When the pump of a pool cleaning robot stops, the dirt in its filter basket must not fall back out through the inlet. This part closes that inlet, and the incoming water has to open it.

Measured from the centre of the inlet, with y toward the robot's tail:
- The inlet is an upright chimney with a level rim: opening 154.3 x 26.3 mm, outside 158.3 x 30.3 mm, long side across.
- Behind it stand three spigots, 4.9 mm across and 1.3 mm high from the rim's level, at y 20.8 mm and x -55, 0 and 55 mm. Each rises from a boss whose top, 7 mm across, is level with the rim, and takes a screw with a 7.5 mm collar.
- The basket's walls leave x ±84 mm, and y from -22 mm backward.
- Flow: 10 m³/h upward; it should open by about 70 degrees.
- Chlorinated water, grit, leaves. 60,000 a year.

A sheet that is its own hinge has no pivot for sand to jam. EPDM stands chlorine, is slightly heavier than water and springs back, so it closes when the flow stops.

The sheet is 161.6 x 42.6 mm. It overlaps the opening by 3.7 mm at the front and both ends, enough to seal on a gritty rim, and stays over 3 mm clear of the basket's walls. At the back it runs on past the row of spigots, and it bends just ahead of the collars.

At 1.5 mm it is 0.2 mm thicker than the spigots are high. The collars therefore squeeze the rubber by that much and then land on plastic, whatever the screw's torque. Whether 10 m³/h lifts it the full 70 degrees has to be tested.

It is cut flat, with 5 mm holes and 4 mm corners.

CAD program (build123d, mm):

```python
"""Inlet flap, drawn where it lies in the robot: the inlet's centre is at x 0, y -50, and its rim at z 76."""

from functools import cache
from build123d import *

WALL = 2.5
MOUTH_Y, MOUTH_SIZE = -50, (150, 22)
FLAP_T = 1.5
FLAP_R = 4
SPIGOT_D = 5
THROAT_PLAY = 0.3
CHIMNEY_TOP = 76
INLET_SCREWS = (-55, 0, 55)
CHIMNEY_BORE = WALL + THROAT_PLAY  # how far the chimney's opening lies outside MOUTH_SIZE on each side, before its draft
INLET_SCREW_Y = MOUTH_Y + MOUTH_SIZE[1] / 2 + CHIMNEY_BORE + 7
INLET_FLAP = (MOUTH_SIZE[0] + 2 * CHIMNEY_BORE + 6, MOUTH_SIZE[1] + 2 * CHIMNEY_BORE + 15)
INLET_FLAP_Y = MOUTH_Y + 4.5


@cache
def make_inlet_flap():
    with BuildPart() as flap:
        with BuildSketch(Plane.XY.offset(CHIMNEY_TOP)):
            with Locations((0, INLET_FLAP_Y)):
                RectangleRounded(*INLET_FLAP, FLAP_R)
            with Locations([(x, INLET_SCREW_Y) for x in INLET_SCREWS]):
                Circle(SPIGOT_D / 2, mode=Mode.SUBTRACT)
        extrude(amount=FLAP_T)
    return flap.part


result = make_inlet_flap()
```
